The mouth of a soft silicone robot face tends to tear at the ends of its slit, where a motor pulls each corner with up to 5 N. We want a reinforcement, moulded flush into the skin's inside at both ends, that still lets the silicone stretch: two a face, six a year. The datum is the centre of a round connector, 6.4 mm across, that is set into the skin's inside there. The slit ends 6.9 mm from it toward the mouth, in a half circle of 1 mm radius, and nothing may show at its edge. The skin has a flat for the reinforcement, 21.6 × 15.6 mm, centred 3 mm toward the mouth. The silicone cures round it at 110 °C. Only then is the connector buttoned in through it, with a flange 9 mm across and 0.8 mm thick that comes to lie deeper in the skin.

A stiff patch would only move the tear to its own edge, so I choose a knitted stretch mesh 0.5 mm thick, which the silicone soaks through and which gives with it. An oval of 20 × 14 mm, shifted 3 mm toward the mouth, reaches round both the connector and the slit's end. A 6.5 mm hole clears the connector's body. The 9 mm flange must be buttoned through it as well, which stretches the hole by up to 38%. By then the cured silicone binds the knit's loops, so I take one that gives at least 80% both ways while dry, about twice what the hole needs, and button a connector through a cured sample before the first face is moulded. At the mouth's side a half oval, 5.2 mm wide and 6.8 mm deep, is cut away round the slit; it ends 0.7 mm past the slit's tip, so no thread shows. That leaves a band of about 3 mm between slit and connector, just where the pull would open a tear. I cut it by laser: six pieces a year do not pay for a die, and the beam seals the knit's edge against fraying.

CAD program (build123d, mm):

```python
"""Corner mesh. The origin lies on the connector's axis, 2.7 mm inward of the mesh; x points away from the mouth, z toward the skin's outside."""

from build123d import *

SOCKET_PLAY = 0.1
PAD_D = 6.4
MESH, MESH_AT, MESH_LEVEL = (20, 14), -3, (2.7, 3.2)  # an oval of mesh moulded flush into the skin's inside, round the corner's socket and the slit's end: its size, its centre along the mouth, the heights of its two faces over the origin
MESH_NOTCH = (13.6, 5.2)  # half an oval of this size is cut from its end, round the slit
CUT = Mode.SUBTRACT
STANDING = (Align.CENTER, Align.CENTER, Align.MIN)


def rounds(spots, d, span, mode=Mode.ADD, on=Plane.XY):
    """Bosses or holes at spots of a plane, between two heights over it."""
    with Locations(*[on.location * Pos(u, v, min(span)) for u, v in spots]):
        Cylinder(d / 2, abs(span[1] - span[0]), align=STANDING, mode=mode)


def raised(sketch, span, mode, on):
    extrude(on.offset(min(span)) * sketch, amount=abs(span[1] - span[0]), dir=on.z_dir, mode=mode)


CENTRE = [(0, 0)]


def ellipses(planes, size, span, centre=0, margin=0, mode=Mode.ADD):
    """An elliptic pad or pocket on each of several planes."""
    with BuildSketch(mode=Mode.PRIVATE) as sketch:
        with Locations((centre, 0)):
            Ellipse(size[0] / 2 + margin, size[1] / 2 + margin)
    for plane in planes:
        raised(sketch.sketch, span, mode, plane)


with BuildPart() as patch:
    ellipses([Plane.XY], MESH, MESH_LEVEL, MESH_AT)
    ellipses([Plane.XY], MESH_NOTCH, MESH_LEVEL, MESH_AT - MESH[0] / 2, mode=CUT)
    rounds(CENTRE, PAD_D + SOCKET_PLAY, MESH_LEVEL, CUT)

result = patch.part
```
